Four of these are needed a year, two per boat, around crawl openings in 12 mm plywood bulkheads. Each opening is 450 mm square with 100 mm corners. A soft foam seal, 15 mm wide and 14 mm thick when free, lies directly round the opening, and wants squeezing by about a third. A 3 mm aluminium cover, 520 mm square, closes it and must come off from one side with a hand tool, many times over. If the compartment behind floods, water pushes the cover away with about 1 kN. The air is damp and salty.

The cover needs a hard stop, so that the foam is squeezed by the same amount however hard someone tightens it. A flat ring 9.53 mm thick does that: 14 mm of foam becomes 9.53, a squeeze of 32%.

The ring starts 15 mm from the opening, just outside the foam, and is 20 mm wide, which brings it flush with the 520 mm cover. Eight M6 threads lie on its middle line, two per side, with 7 mm of metal on either side of each. The plate's thickness gives 1.6 diameters of thread, so no nuts are needed behind the plywood.

I laser cut it from 6061-T6, tap it and anodise it against salt. Plywood threads would wear out with repeated opening. The ring is glued down over some 35,000 mm², so 1 kN is only 0.03 MPa.

CAD program (build123d, mm):

```python
"""Manhole coaming."""

from build123d import *

MANHOLE = 450
MANHOLE_R = 100
HATCH_L = 740
HATCH_W = 500
HATCH_R = 40
GASKET_W = 15
COAMING_W = 20
COAMING_T = 9.53
SCREW_LINE = GASKET_W + COAMING_W / 2  # from the opening
MANHOLE_SCREWS = [spot for a in (-120, 120) for b in (-1, 1) for spot in ((a, b * (MANHOLE / 2 + SCREW_LINE)), (b * (MANHOLE / 2 + SCREW_LINE), a))]
HATCH_SCREWS = ([(x, side * (HATCH_W / 2 + SCREW_LINE)) for x in (-330, -110, 110, 330) for side in (-1, 1)]
                + [(side * (HATCH_L / 2 + SCREW_LINE), 0) for side in (-1, 1)])
OPENINGS = {"Hatch": (HATCH_L, HATCH_W, HATCH_R, HATCH_SCREWS), "Manhole": (MANHOLE, MANHOLE, MANHOLE_R, MANHOLE_SCREWS)}
opening = "Manhole"
opening = opening
inside = GASKET_W
outside = GASKET_W + COAMING_W
hole = 6
thickness = COAMING_T

length, width, radius, screws = OPENINGS[opening]
with BuildPart() as plate:
    with BuildSketch():
        RectangleRounded(length + 2 * outside, width + 2 * outside, radius + outside)
        if inside is not None:
            RectangleRounded(length + 2 * inside, width + 2 * inside, radius + inside, mode=Mode.SUBTRACT)
        if hole:
            with Locations(screws):
                Circle(hole / 2, mode=Mode.SUBTRACT)
    extrude(amount=thickness)

result = plate.part
```
